One shaft turns two cams half a turn at a time to open and shut a roller nip. Measured from the frame's middle, it runs in 8.05 mm bushes from 178.4 to 183.5 mm on both sides, and the cams load it with 444 N each at 187 mm; cam hubs with 2.5 mm cross holes sit at ±194 mm, a signal flag with the same hole at +213.75 mm, and a slotted coupling drives a 3 mm cross pin at −218 mm, square to the other holes. The cams locate it endwise, the drive gives up to 5 N m, and 6,000 shafts are needed a year.

Everything on the shaft has the same bore, and what turns with it is cross-pinned, so the shaft can stay one diameter from end to end. Bright 5/16 inch bar, 7.94 mm, runs in the 8.05 mm bushes without turning. It is cut to 448 mm, pointed and nickel plated.

Each cam load acts about 6 mm from the middle of its bush: 444 × 6.1 / 49 mm³ = 55 MPa in bending. The full 5 N m adds 51 MPa in torsion in the full section, and more beside the cross holes.

There are no flats or grooves, since the cams hold the shaft endwise. Three 2.5 mm holes take the hub pins and one 3 mm hole, square to them, takes the drive pin. All four are drilled in one jig, because their angles time the cams and the flag. A 2 mm chamfer at each end leads on the coupling, bushes and hubs.

The part in FreeCAD (millimetres):

```python
"""Cam shaft. Along z, with the front end up. The hubs' pins run along x, the drive pin along the cams' lobes."""

import FreeCAD as App
import Part
from FreeCAD import Vector

PLATE_T = 2
HALF_GAP = 180
PLATE_OUT = HALF_GAP + PLATE_T
SHAFT_D = 5 / 16 * 25.4  # bright bar
SHAFT_Y = (-226, 222)
SHAFT_POINT = 2  # it leads the copier's coupling on
HUB_PIN = (2.5, 12, 0.5)  # diameter, length, wall; ISO 8752
DRIVE_PIN = (3, 16, 0.6)  # ISO 8752; the slot of the copier's sprung coupling drops over it within half a turn
DRIVE_PIN_Y = -218
BUSH_FLANGE = (15, 1.5)
END_PLAY = 0.3  # between each cam and its bush
CAM_W = 6.2
CAM_HUB = (11.6, 8)  # diameter, length
FLAG_Y = 218
FLAG_T = 1.5
FLAG_HUB = (12, 7)  # diameter, length
CAM_Y = PLATE_OUT + BUSH_FLANGE[1] + END_PLAY
CAM_PIN_Z = CAM_W + CAM_HUB[1] / 2
FLAG_PIN_Z = -(FLAG_T + FLAG_HUB[1]) / 2
HUB_PIN_Y = (CAM_Y + CAM_PIN_Z, -CAM_Y - CAM_PIN_Z, FLAG_Y + FLAG_PIN_Z)
X, Y, Z = Vector(1, 0, 0), Vector(0, 1, 0), Vector(0, 0, 1)


def cross_hole(z, d, axis=X):
    return Part.makeCylinder(d / 2, 2 * SHAFT_D, Z * z - axis * SHAFT_D, axis)


shaft = Part.makeCylinder(SHAFT_D / 2, SHAFT_Y[1] - SHAFT_Y[0], Vector(0, 0, SHAFT_Y[0]))
shaft = shaft.makeChamfer(SHAFT_POINT, [e for e in shaft.Edges if isinstance(e.Curve, Part.Circle)])
for y in HUB_PIN_Y:
    shaft = shaft.cut(cross_hole(y, HUB_PIN[0]))
shaft = shaft.cut(cross_hole(DRIVE_PIN_Y, DRIVE_PIN[0], Y))

result = shaft
Part.show(result)
```
